Close the end of a model aircraft's right wing. The wing stops at 692 from the centreline, and the half-span may not pass 750.

The section there has a 205 chord and a flat underside. Its top is 18.6 high at 10 aft of the nose, 27.6 at 61, 21.8 at 123, 13 at 164 and 1.5 at the tail. The spar, a carbon tube with a 16.2 bore, ends flush at 692, centred 60 aft and 10.7 up. Ahead of 147 the wing is cloth-covered foam. Behind that lies the moving aileron, whose end stops at 690.5.

Lift on the tip is about 3 N in a pull-up. It will also be the first thing to touch the ground or a door frame. It is fitted for good. Two a year.

The tip takes the knocks, so it is a tough nylon cap and not foam. Its rounded shape needs no tool when sintered from PA12, and it is painted afterwards.

It continues the wing's section at full chord and ends at 750. Over the last 10 mm the nose, the tail and the thickness draw in, down to 64% of the thickness at the end, so there is no sharp rim to catch.

The wall is 0.85, which keeps weight off the end of the span. A spigot of 15.9, 12 long, is bonded into the spar, so a knock goes into the carbon tube and not only into the foam's end face.

The spigot is hollow, with a 13.5 bore, and the inner face has three windows. The loose powder leaves through them. The inner face runs the full chord, 1.5 clear of the aileron's end.

The rear window ends at 143 aft, because the foam covers the inner face only to 147. A window to 160 would leave a hole of about 13 x 8.5 that lets rain and grit in beside the aileron. At 143 the foam closes it, with 4 to spare for the bond, and the powder still has 22 x 8.5 there to leave by.

The model, in FreeCAD:

```python
"""Right tip."""

import FreeCAD as App
import Part
from FreeCAD import Vector

FIT = 0.3
LEAD_IN = 0.4
LIGHT_WALL = 0.85
CHORD = 205
UPPER = [(0, 8.3), (2.6, 12.9), (10, 18.6), (20, 22.6), (41, 26.6), (61, 27.6), (82, 26.9), (102, 24.9), (123, 21.8), (143, 17.8), (164, 13), (184, 7.6), (CHORD, 1.5)]
LOWER = [UPPER[0], (2, 3.6), (5.5, 0.8), (10, 0)]
TIP_JOINT = 692
HALF_SPAN = 750
TIP_ROUND = [(-10, 0, 0, 1), (-5, 1.5, 4, 0.95), (-1.5, 5, 12, 0.82), (0, 9, 20, 0.64)]  # from the end: nose back, tail forward, thickness
TIP_WINDOWS = [((12, 47), (3, 17)), ((74, 116), (3, 20)), ((121, 143), (3, 11.5))]  # the wing's foam, which ends at 147, closes them all
SPAR_AT = (60, 10.7)
SPAR = (17.2, 16.2)


def peg(d, start, way, length):
    return Part.makeCylinder(d / 2, length, Vector(*start), Vector(*way))


def window(x, y, radius):
    """A rounded rectangle between two values on each axis, one wall deep from the joint."""
    box = Part.makeBox(LIGHT_WALL, x[1] - x[0], y[1] - y[0], Vector(TIP_JOINT, x[0], y[0]))
    return box.makeFillet(radius, [e for e in box.Edges if abs(e.Length - LIGHT_WALL) < 1e-6])


def spline(points, start, end):
    """A cubic spline through the points, with exactly these derivatives at its ends."""
    steps = [(b - a).Length for a, b in zip(points, points[1:])]
    last = len(steps)
    slopes, weights = [start], [0]
    for i in range(1, last):
        h, k = steps[i - 1], steps[i]
        pivot = 2 * (h + k) - k * weights[-1]
        pull = (points[i] - points[i - 1]) * (3 * k / h) + (points[i + 1] - points[i]) * (3 * h / k)
        slopes.append((pull - slopes[-1] * k) * (1 / pivot))
        weights.append(h / pivot)
    slopes.append(end)
    for i in range(last - 1, 0, -1):
        slopes[i] = slopes[i] - slopes[i + 1] * weights[i]

    poles = [points[0], points[0] + start * (steps[0] / 3)]
    for i in range(1, last):
        h, k = steps[i - 1], steps[i]
        before = points[i - 1] + slopes[i - 1] * (h / 3)
        after = points[i] - slopes[i] * (h / 3)
        poles.append(after + (after - before) * (k / h))
    poles += [points[-1] - end * (steps[-1] / 3), points[-1]]
    knots = [0.0]
    for step in steps:
        knots.append(knots[-1] + step)
    curve = Part.BSplineCurve()
    curve.buildFromPolesMultsKnots(poles, [4] + [1] * (last - 1) + [4], knots, False, 3)
    return curve.toShape()


def surfaces(x, nose=0, tail=0, thickness=1):
    """The wing's upper surface and its chin, both from the nose. Shortened and thinned, they round the tip."""
    middle = lambda u: UPPER[0][1] + (UPPER[-1][1] / 2 - UPPER[0][1]) * u / CHORD
    fit = lambda u, w: Vector(x, nose + u * (CHORD - nose - tail) / CHORD, middle(u) + (w - middle(u)) * thickness)
    upper, lower, heel = [fit(*p) for p in UPPER], [fit(*p) for p in LOWER], fit(CHORD, 0)
    return (spline(upper, Vector(0, 0, 1), (upper[-1] - upper[-2]).normalize()),
            spline(lower, Vector(0, 0, -1), (heel - lower[-1]).normalize()), heel)


def outline(upper, chin, heel):
    chin_end, upper_end = chin.valueAt(chin.LastParameter), upper.valueAt(upper.LastParameter)
    return Part.Wire([chin, Part.makeLine(chin_end, heel), Part.makeLine(heel, upper_end), upper])


def airfoil(x, *rounding):
    return outline(*surfaces(x, *rounding))


def airfoil_room(x, wall, *rounding):
    """The section one wall further in; the trailing edge stays solid."""
    upper, chin, tail = surfaces(x, *rounding)

    def along(edge, turn, ts):
        points = []
        for t in ts:
            u = edge.getParameterByLength(t * edge.Length)
            points.append(edge.valueAt(u) + Vector(turn, 0, 0).cross(edge.tangentAt(u)) * wall)
        curve = Part.BSplineCurve()
        curve.interpolate(points)
        return curve.toShape()

    upper, chin = along(upper, -1, [0.94 * (k / 16) ** 2 for k in range(17)]), along(chin, 1, [k / 6 for k in range(7)])
    chin_end, upper_end = chin.valueAt(chin.LastParameter), upper.valueAt(upper.LastParameter)
    heel = chin_end + (tail + Vector(0, 0, wall) - chin_end) * ((upper_end.y - chin_end.y) / (tail.y - chin_end.y))
    return outline(upper, chin, heel)


def make_left_tip():
    part = Part.Face(airfoil(TIP_JOINT)).extrude(Vector(HALF_SPAN + TIP_ROUND[0][0] - TIP_JOINT, 0, 0))
    end = Part.makeLoft([airfoil(HALF_SPAN + x, *rounding) for x, *rounding in TIP_ROUND], True, False, False, 8)
    part = part.fuse(end).removeSplitter()
    rooms = [(TIP_JOINT + LIGHT_WALL, TIP_ROUND[0]), *((HALF_SPAN + row[0] - LIGHT_WALL, row) for row in TIP_ROUND)]
    part = part.cut(Part.makeLoft([airfoil_room(x, LIGHT_WALL, *row[1:]) for x, row in rooms], True, True))
    # A spigot enters the spar, and the powder leaves through it and three windows
    part = part.fuse(peg(SPAR[1] - FIT, (TIP_JOINT, *SPAR_AT), (-1, 0, 0), 12)).removeSplitter()
    part = part.makeChamfer(LEAD_IN, [min(part.Edges, key=lambda e: e.CenterOfMass.x)])
    part = part.cut(peg(SPAR[1] - 2.7, (TIP_JOINT + LIGHT_WALL, *SPAR_AT), (-1, 0, 0), 14))
    for u, w in TIP_WINDOWS:
        part = part.cut(window(u, w, 4))
    return part


piece = make_left_tip()

result = piece.mirror(Vector(0, 0, 0), Vector(1, 0, 0))
Part.show(result)
```
